We need an end stop that a stylist can feel through the pedal of a salon chair's pump. Treading to the stop raises the client; treading harder squeezes it and lowers her.

It sits on the flat floor of a pocket, which is the datum. A steel push rod, 9.9 mm across, runs up through the middle of it. The rod's flat-bottomed head, 18 mm across, comes down to 12 mm above the floor at the end of the pumping stroke. Your part must stop it there. It must then yield 2 mm for an extra force of roughly 350 to 550 N at the rod, and 3 mm at the very end. The pocket's walls are 10.5 mm from the rod's axis.

Some oil film is likely. The stop is squeezed each time a client is let down, ten times a day. Quantity: 1,500 a year.

A plain ring does this job: 12 mm high, 18 mm outside to match the rod's head, and 11 mm inside to clear the rod by 0.55 mm. It is sawn from polyurethane tube, so it needs no mould, and polyurethane stands oil and repeated squeezing.

The ring has 159 mm² of section. Yielding 2 mm is a strain of 17%, and the middle of the force range, about 450 N, means 2.8 MPa. I choose 80 Shore A for that. The force is an estimate and has to be measured on a first pump, since hardness varies between batches.

Squeezed by 3 mm, the ring keeps its volume and bulges. If all of that goes outward, it grows to 19.8 mm, which still fits between walls 21 mm apart. The ring is glued to the pocket's floor so that it doesn't ride up with the rod.

The model, in OpenSCAD:

```openscad
// Buffer.

$fn = 96;

HEAD_Z = 224;
POCKET = 18;
ROD_D = 10;
ROD_SINK = 4;
ROD_HEAD_T = 2.5;
STROKE = 22.5;
NOSE_R = 8;
NOSE_Z = 287;
BUFFER_D = 18;
ROD_Z = HEAD_Z - ROD_SINK;
ROD_L = NOSE_Z - NOSE_R - ROD_Z;
BUFFER_H = ROD_Z + ROD_L - ROD_HEAD_T - STROKE - HEAD_Z - POCKET;

outer = BUFFER_D;
inner = ROD_D + 1;
height = BUFFER_H;

linear_extrude(height = height)
    difference() {
        circle(d = outer);
        circle(d = inner);
    }
```
